Cleaned gas leaves the mist filter of a vacuum pump through this outlet at the top, onto which the user may clamp an exhaust hose. Its datum is the outer face of the filter's shell, steel sheet 1.2 mm thick with a 28.2 mm hole: the outlet must present a KF25 face to ISO 2861 at 21 mm above, with a clear neck for a clamp whose wing nut swings 12.5 mm from the joint, and under the sheet it must centre a spring of 2 mm wire and 29 mm inside diameter. It carries at most 0.5 bar gauge, with moist air, solvent vapour and traces of oil, and 2,400 a year are to be supplied.

The outlet joins a thin steel shell, so it is turned from mild steel, which welds to the sheet without trouble and takes the same paint. Turning gives the KF25 recess and the 15° back of the rim their smooth, true faces.

The neck is 28 outside and 24 inside. Its 2 mm wall is closer to the 1.2 mm sheet than a solid boss would be, so both heat evenly at the weld. From the back of the rim to the shell, 16 mm of neck stays free, and the clamp's wing nut turns without touching the sheet.

The whole piece is 24 long: 21 outside and 3 through the hole. After the sheet's 1.2, the last 1.8 mm stand inside as a spigot. They hold the first coil of the spring with 0.5 mm of play all round, so no separate spring seat is needed. Pressure is no concern: 0.5 bar over 28 mm lifts with 31 N.

CAD program (FreeCAD, mm):

```python
"""Filter stub. The KF25 face lies on z = 0, and the outer face of the shell on z = -21."""

import math

import FreeCAD as App
import Part
from FreeCAD import Vector


def slope(angle):
    return math.tan(math.radians(angle))


KF_D = 40
KF_RECESS = 26.2
KF_RECESS_L = 2.5
KF_RIM = 3
KF_TAPER = 15
KF_NECK = 28
KF_BORE = 24
KF_BACK = KF_RIM + (KF_D - KF_NECK) / 2 * slope(KF_TAPER)
FILTER_STUB_L = 24


def turned(profile):
    """Revolves points (r, z) about z."""
    points = [Vector(r, 0, z) for r, z in profile]
    face = Part.Face(Part.makePolygon(points + points[:1]))
    return face.revolve(Vector(0, 0, 0), Vector(0, 0, 1), 360)


KF_OUTSIDE = [(KF_D / 2, 0), (KF_D / 2, -KF_RIM), (KF_NECK / 2, -KF_BACK)]
KF_INSIDE = [(KF_BORE / 2, -KF_RECESS_L), (KF_RECESS / 2, -KF_RECESS_L), (KF_RECESS / 2, 0)]
length = FILTER_STUB_L

result = turned([*KF_OUTSIDE, (KF_NECK / 2, -length), (KF_BORE / 2, -length), *KF_INSIDE])
Part.show(result)
```
